Close the underside of the robot's head, just above its UV-C lamps. The datum is the underside of the head's metal plate, on the robot's axis; forward is minus y.

Four M4 spacers hang 10 down at x ±175, y -85 and ±110, 170. The head's outer wall is 418 wide inside, its rear face 212 behind the axis with 122 corner radii, and its lower edge 3 below the plate. Ahead of the axis its sides draw in by 3 degrees and then curve inward, to x ±172 at y -146 and ±158 at y -160, and from y -50 forward its edge hangs lower. At the front the spine's rear cover, 310 wide, has its back face at y -143 and its top edge 14 down. The spine's frame inside it, 100 wide, reaches back to y -147.

Six 22 mm lamp holders come down through the part at radius 146, at 45, 99 and 153 degrees each way from the front, and a column within radius 56.2. Reflectors end 13.2 down. Screws with 8 mm heads at ±165, -65 and ±160, 120 must stay reachable from below.

UV-C is about 2.6 mW/cm² for 7,500 hours. 300 a year.

It is a shallow dish 416 wide and 12 deep, thermoformed in ABS with a 2.8 wall. At 300 a year that needs one cheap tool. The lamps put about 70 kJ/cm² into it, so an opaque UV-C barrier coat goes on both faces and the cut edges.

The floor's upper face meets the spacers at 10, so its underside is at 12.8, which is 0.4 above the reflectors before paint. The sides lean 5 degrees to leave the tool, and their rim rises to 0.5 below the plate. There it laps inside the head's wall with 1.2 of gap all round. A gap of 0.4 would be too little: a coat of 0.08 on each part would leave 0.24, and a formed dish this wide scatters by about 0.5 a side, so it could jam in the wall. Of the 1.2, paint and scatter leave about 0.5. At the front the wall leans in as it rises, so the outline follows it at the rim's height, where it is closest. Some steep light still gets past the rim, and lands mostly on the wall's inside, which needs the same coat.

The front is cut square at y -146, 3 past the spine cover's back face, so the dish roofs that cover's edge with 1.2 between them. But beside the cover such a cut would leave a hole on each side, about 17 wide and 14 long, through which the lamps would shine straight into the head. So outside x ±150 the floor and its side run on forward, by up to 17, until the rim is 1.2 from the wall. Over the last 9 or so of the cover's flank the dish's rounded edge leaves a slit, but its light too lands on the wall's inside. Between x ±150 the front edge would be too limp on four screws: 2.8 ABS on screws 350 apart would sag about 1.4 by its own weight, and the reflectors are 0.4 below. So there is a hole for a fifth screw, at x 0, y -125, where no reflector lies under the screw's head; that halves the span, and the edge then sags about 0.1. The designer of the head's plate is asked for the fifth spacer, M4 and 10 long like the others, and for its tapped hole. The front edge can't be turned up like the sides: the bend would start at about y -140 and open the gap over the spine cover's edge to the lamps, and the spine's frame leaves no room for it further forward. Holes are routed: 24 for the holders, 124 for the column, 4.5 for its own screws, and four of 11 so that a driver reaches the screws above.

The part in CadQuery (millimetres):

```python
"""Cap tray. Heights count from the floor under the robot; the underside of the head's plate is at z = 1418."""

import math
import cadquery as cq

CLEAR = {3: 3.4, 4: 4.5, 5: 5.5, 6: 6.6}


def both(*spots):
    """Each spot on the left and on the right."""
    return [(side * x, y) for x, y in spots for side in (1, -1)]


def polar(azimuth, r):
    return (r * math.sin(math.radians(azimuth)), -r * math.cos(math.radians(azimuth)))


SHEET = 3
COVER_GAP = 1.2  # between the head's wall and the tray's rim, for paint and for the scatter of a formed dish
TRAY_Z = 1408
TRAY_WALL = 2.8
CAP_SIDE, CAP_REAR, CAP_CORNER = 212, 215, 125
RIM_FRONT, RIM_CORNER = 193, 137  # the front of the head's wall, which leans in as it rises, at the height of the tray's rim
CAP_DRAFT = 3  # degrees by which the flat sides draw in toward the front
LINER_BACK = -143
TUBE_R, TUBE_STEP = 146, 54
TUBE_AZIMUTHS = [180 + TUBE_STEP * (k - 2.5) for k in range(6)]
HOLDER_D = 22
TOP_Z = 1418
COLUMN_HOLE = 124
TRAY_SCREWS, LID_BOSSES = both((175, -85), (110, 170)) + [(0, -125)], both((165, -65), (160, 120))  # the fifth screw holds the front edge off the reflectors
HOLDERS = [polar(a, TUBE_R) for a in TUBE_AZIMUTHS]


def rim_outline(inset=0):
    """The outside of the head's wall at the height of the tray's rim, less an inset."""
    side, front, rear = CAP_SIDE - inset, RIM_FRONT - inset, CAP_REAR - inset
    left = [(side - front * math.tan(math.radians(CAP_DRAFT)), -front), (side, 0), (side, rear)]
    points = left + [(-x, y) for x, y in left[::-1]]
    return (
        cq.Sketch()
        .polygon(points + points[:1])
        .vertices("<Y")
        .fillet(RIM_CORNER - inset)
        .reset()
        .vertices(">Y")
        .fillet(CAP_CORNER - inset)
        .reset()
    )


TRAY_FRONT, FRONT_CUT_X = LINER_BACK - 3, 150


def front_cut():
    """The opening over the spine; the tray laps over the edge of the spine's cover, and beside it runs on forward to the wall."""
    return (
        cq.Workplane("XY", origin=(0, TRAY_FRONT - 50, TRAY_Z - 5))
        .box(2 * FRONT_CUT_X, 100, 20, centered=(True, True, False))
        .edges("|Z")
        .fillet(3)
    )


def cap_tray_body(wall):
    return (
        cq.Workplane("XY", origin=(0, 0, TOP_Z + 4))
        .placeSketch(rim_outline(SHEET + COVER_GAP - 0.4 + wall))  # the rim is 4.5 lower, where the lean has drawn it in by 0.4
        .extrude(TRAY_Z - TRAY_WALL + wall - TOP_Z - 4, taper=5)
        .faces("<Z")
        .edges()
        .fillet(5.6 - wall)
    )


def cap_tray_holes():
    """Holes for the lamp holders, the column, the tray's screws and the lid's bosses."""
    return (
        cq.Workplane("XY", origin=(0, 0, TRAY_Z - 5))
        .circle(COLUMN_HOLE / 2)
        .extrude(10)
        .pushPoints(HOLDERS)
        .circle((HOLDER_D + 2) / 2)
        .extrude(10)
        .pushPoints(TRAY_SCREWS)
        .circle(CLEAR[4] / 2)
        .extrude(10)
        .pushPoints(LID_BOSSES)
        .circle(11 / 2)
        .extrude(10)
    )


result = (
    cap_tray_body(0)
    .intersect(cq.Workplane("XY").box(600, 600, TOP_Z - 0.5, centered=(True, True, False)))
    .cut(front_cut())
    .cut(cap_tray_body(TRAY_WALL))
    .cut(cap_tray_holes())
)
```
